This piston drives the lock of a robot's pallet chuck: springs push it forward, air at 5 to 6 bar pushes it back, and air behind it can add to the springs. Datum: its rear face, Z forward, mm.

Neighbours:
- Cylinder: oblong, 132 × 56, with a middle arc of radius 28, flanks leaning 10° and end corners of radius 12. With the piston fully forward, the floor lies at Z 12.3. Beyond X ±31 there are pockets down to Z 25.3, their inner corners of radius 10.5.
- Cam ring on the axis: 46 mm hub with an O-ring, entering from the front; its shoulder and a snap ring grip 12 mm.
- Eight springs, 14 mm across, at (±40, ±7.7) and (±55.4, ±7.7), pushing at Z 23.5 with up to 200 N each.
- Two 4 × 8 mm magnets at X ±41.5, as near as practical to switches at Y 28.8.

It travels 10.5 mm. Make 300 a year.

An oblong outline rules out turning, so the piston is milled from 7075 plate in two set-ups. It slides with every pallet change, hence the hard anodising.

The main plate is 12 mm thick, as the cam ring's grip asks, and runs 0.1 mm inside the cylinder wall. One groove, 2.5 mm wide and 1.6 mm deep, takes a 2 mm O-ring round the whole outline.

The springs need far more depth than 12 mm. Two lobes therefore rise another 13 mm into the cylinder's end pockets. The spring holes are 14.5 mm across and 23.5 mm deep, leaving 1.5 mm at the front. Walls between neighbouring springs are 0.9 mm, which is enough because pressure is equal on both sides of them.

The magnets are glued into the lobes' front at Y 17.6, close to the outer wall. The hub bore has a 30° lead-in at the front, so the cam ring's O-ring enters uncut.

The part in CadQuery (millimetres):

```python
"""Piston."""

from math import cos, radians, sin, tan
import cadquery as cq

LEAD_IN = 0.5
EDGE = 0.3
SEAL_LEAD, SEAL_LEAD_ANGLE = 0.4, 30  # the lead-in of each edge that an O-ring passes
SEAL_LEAD_L = SEAL_LEAD / tan(radians(SEAL_LEAD_ANGLE))
OVAL_R, OVAL_LEAN, OVAL_END_X, OVAL_CORNER_R = 28, 10, 66, 12
LOBE_X = 31
LOBE_H = 13
LOBE_R = 10.5
LOBE_GAP = 0.5
PISTON_T = 12
PISTON_GAP = 0.1
PISTON_SEAL_Z = 6
MAGNET_D = 4
MAGNET_Y = 17.6
MAGNET_POCKET_DEPTH = 10
GLUE_GAP = 0.1
SPRING_AT = [(sx * x, sy * 7.7) for x in (40, 55.4) for sx in (1, -1) for sy in (1, -1)]
SPRING_POCKET_D = 14.5
SPRING_POCKET_DEPTH = 23.5
MOVING_GLAND = 1.7
MOVING_GROOVE = 2.5
HUB_D = 46
GROOVE_X = 41.5


def oval(inset=0, z=0):
    """The outline of the cylinder, drawn in by inset: an arc in the middle, leaning flanks, and square ends with round corners."""
    lean, middle, corner = radians(OVAL_LEAN), OVAL_R - inset, OVAL_CORNER_R - inset
    x = OVAL_END_X - OVAL_CORNER_R
    y = (OVAL_R - OVAL_CORNER_R - x * sin(lean)) / cos(lean)
    crown_x, crown_y = middle * sin(lean), middle * cos(lean)
    flank_x, flank_y = x + corner * sin(lean), y + corner * cos(lean)
    half_turn = radians(90 - OVAL_LEAN) / 2
    turn_x, turn_y = x + corner * cos(half_turn), y + corner * sin(half_turn)
    end = x + corner
    return (
        cq.Workplane("XY", origin=(0, 0, z))
        .moveTo(-crown_x, crown_y)
        .threePointArc((0, middle), (crown_x, crown_y))
        .lineTo(flank_x, flank_y)
        .threePointArc((turn_x, turn_y), (end, y))
        .lineTo(end, -y)
        .threePointArc((turn_x, -turn_y), (flank_x, -flank_y))
        .lineTo(crown_x, -crown_y)
        .threePointArc((0, -middle), (-crown_x, -crown_y))
        .lineTo(-flank_x, -flank_y)
        .threePointArc((-turn_x, -turn_y), (-end, -y))
        .lineTo(-end, y)
        .threePointArc((-turn_x, turn_y), (-flank_x, flank_y))
        .close()
    )


def oval_groove(z, width, inset):
    """The room of an O-ring groove that runs round an oval."""
    low = z - width / 2
    return oval(-1, low).extrude(width).cut(oval(inset, low).extrude(width))


top = PISTON_T + LOBE_H

# The end of the outline beyond LOBE_X, drawn back by LOBE_GAP.
beyond = cq.Workplane("XY").box(OVAL_END_X, 2 * OVAL_R, top, centered=(False, True, False)).translate((LOBE_X + LOBE_GAP, 0, 0))
lobe = oval(PISTON_GAP, PISTON_T).extrude(LOBE_H).intersect(beyond).edges("|Z").edges("<X").fillet(LOBE_R)

hub = HUB_D / 2
hub_room = (
    cq.Workplane("XZ")
    .polyline([(0, 0), (hub + EDGE, 0), (hub, EDGE), (hub, PISTON_T - SEAL_LEAD_L), (hub + SEAL_LEAD, PISTON_T), (0, PISTON_T)])
    .close()
    .revolve(360, (0, 0, 0), (0, 1, 0))
)

piston = (
    oval(PISTON_GAP)
    .extrude(PISTON_T)
    .union(lobe)
    .union(lobe.mirror("YZ"))
    .edges("<Z or >Z")
    .chamfer(LEAD_IN)
    .cut(hub_room)
    .cut(oval_groove(PISTON_SEAL_Z, MOVING_GROOVE, MOVING_GLAND))
)
piston = (
    piston.faces("<Z")
    .workplane(origin=(0, 0, 0))
    .pushPoints(SPRING_AT)
    .cskHole(SPRING_POCKET_D, SPRING_POCKET_D + 2 * EDGE, 90, SPRING_POCKET_DEPTH)
)
magnet_pocket_d = MAGNET_D + GLUE_GAP
piston = (
    piston.faces(">Z")
    .workplane(origin=(0, 0, top))
    .pushPoints([(s * GROOVE_X, MAGNET_Y) for s in (1, -1)])
    .cskHole(magnet_pocket_d, magnet_pocket_d + 2 * EDGE, 90, MAGNET_POCKET_DEPTH)
)

result = piston
```
